People near the robot should see from any side whether it is live. A ring of twelve green LEDs sits round the arm's base, and this part covers it and lets the light out.

The LED board lies on a flat shelf, which is our datum level. The shelf reaches out to 92 mm radius; inside it rises a round neck of 77.4 mm radius. The board is 1.6 mm thick and 88.5 mm in outer radius. Its wire leaves the neck 4 mm above the shelf. From 11.3 mm up, a clamp 90 mm in radius closes the space above.

The cover goes on from above before the clamp is fitted and carries no load. Dust must stay off the board. 100 a year.

The light has to leave sideways, because the clamp shades the top. So the cover is an L in section: a 3 mm outer wall that stands on the shelf's rim, and a 3 mm roof that runs in to the neck.

I turn it from acrylic, which passes the light and bonds well. At 100 a year a mould isn't worth its cost.

The wall's inner radius is 89 mm, 0.5 mm clear of the board. The roof's underside is 8 mm up, which leaves 6.4 mm over the board for LEDs and wire. At 11 mm high the ring stays 0.3 mm below the clamp. Its bore of 77.5 mm radius has 0.1 mm of play on the neck, which centres it while the glue under the wall sets. A slope at the top edge brings the radius from 92 to the clamp's 90 mm.

Left open, the 0.1 mm gap round the neck would let fine dust in. So once the glue has set, and before the clamp is fitted, I fill the 0.5 mm chamfer at the top of the bore with a bead of silicone all round, wiped flush with the roof to stay clear of the clamp. It is a neutral-cure one, because the acid that other silicones give off can corrode the board's copper. The glue also runs all round, and so seals the wall's foot.

The part in FreeCAD (millimetres):

```python
"""Light ring."""

import math
import FreeCAD as App
import Part
from FreeCAD import Vector

LIGHT_R = 92
LIGHT_H = 11
LIGHT_WALL = 3

# The ring uses only lip_r and r; its own z = 0 is the shelf.
LARGE_R = 90
LARGE_LIP_R = 77


def broken(points, edge):
    """A closed outline with a lead-in chamfer on each square outside corner."""
    corners = [Vector(x, y, 0) for x, y in points]
    hand = math.copysign(1, sum(a.cross(b).z for a, b in zip(corners, corners[1:] + corners[:1])))
    out = []
    for before, corner, after in zip(corners[-1:] + corners[:-1], corners, corners[1:] + corners[:1]):
        a, b = corner - before, after - corner
        shortest = min(a.Length, b.Length)
        a.normalize()
        b.normalize()
        if edge and corner.x and a.cross(b).z * hand > 0.99 and shortest > 2.2 * edge:
            out += [corner - a * edge, corner + b * edge]
        else:
            out.append(corner)
    return [(p.x, p.y) for p in out]


def section(*points, edge=0.5):
    """Half the section of a round piece, as (radius, z)."""
    outline = [Vector(r, 0, z) for r, z in broken(points, edge)]
    return Part.Face(Part.makePolygon(outline + outline[:1]))


inner, wall = LARGE_LIP_R + 0.5, LIGHT_R - LIGHT_WALL  # the chamfer at the top of the bore takes the silicone bead
profile = section((wall, 0), (LIGHT_R, 0), (LIGHT_R, LIGHT_H - 2), (LARGE_R, LIGHT_H), (inner, LIGHT_H), (inner, LIGHT_H - LIGHT_WALL), (wall, LIGHT_H - LIGHT_WALL))
ring = profile.revolve(Vector(0, 0, 0), Vector(0, 0, 1), 360)

result = ring
Part.show(result)
```
